- This part closes one end of a sheet hood over a hoist's brake disc.
- Datum: the centre of the shaft that passes through it.
- Hood: 1,266 mm wide outside, top 503 mm above the shaft, lower edge 580 mm below it, outer corner radius 15 mm.
- Shaft: 110 mm at the motor's end of the hood, 100 mm at the gearbox's end; 743 rpm. One part should fit both.
- The hood with its ends is put on and taken off from above, with the shaft in place.
- Beyond the hood's edge there is 20 mm to the motor's housing.
- Outdoors; no load but wind and handling.
- 120 a year.

The shaft stays in place when the hood comes off, so a round hole won't do. The plate has a slot that is open at the bottom and drops over the shaft.

The slot is 130 mm wide, which leaves 10 mm a side at the 110 mm shaft and 15 mm at the 100 mm one, so one part serves both ends. It ends 70 mm above the centre, with 60 mm corner radii. Below the shaft the slot stays open; that is the price of lifting the hood off whole.

The outline follows the hood's outside, so the plate lies against the hood's edge and is welded along it. It is flat 3 mm S235 sheet, cut in one go with no folds, and takes up 3 of the 20 mm before the motor.

CAD program (FreeCAD, mm):

```python
"""Hood end."""

import FreeCAD as App
import Part
from FreeCAD import Vector

FOLD = 4  # inside radius of a fold, in thicknesses
BRAKE_STOOL = (1260, 320)
HOOD_Z = (-580, 500)
SHEET = 3


def blank(half, top, radius, thick):
    """A plate from the hood's foot up to top, with its two upper corners rounded."""
    foot = HOOD_Z[0]
    plate = Part.makeBox(2 * half, top - foot, thick, Vector(-half, foot, -thick / 2))
    corners = [e for e in plate.Edges
               if abs(e.CenterOfMass.x) > half - 0.01 and e.CenterOfMass.y > top - 0.01]
    return plate.makeFillet(radius, corners)


end = blank(BRAKE_STOOL[0] / 2 + SHEET, HOOD_Z[1] + SHEET, (FOLD + 1) * SHEET, SHEET)
slot = blank(65, 70, 60, SHEET)  # its slot drops over the shaft

result = end.cut(slot)
Part.show(result)
```
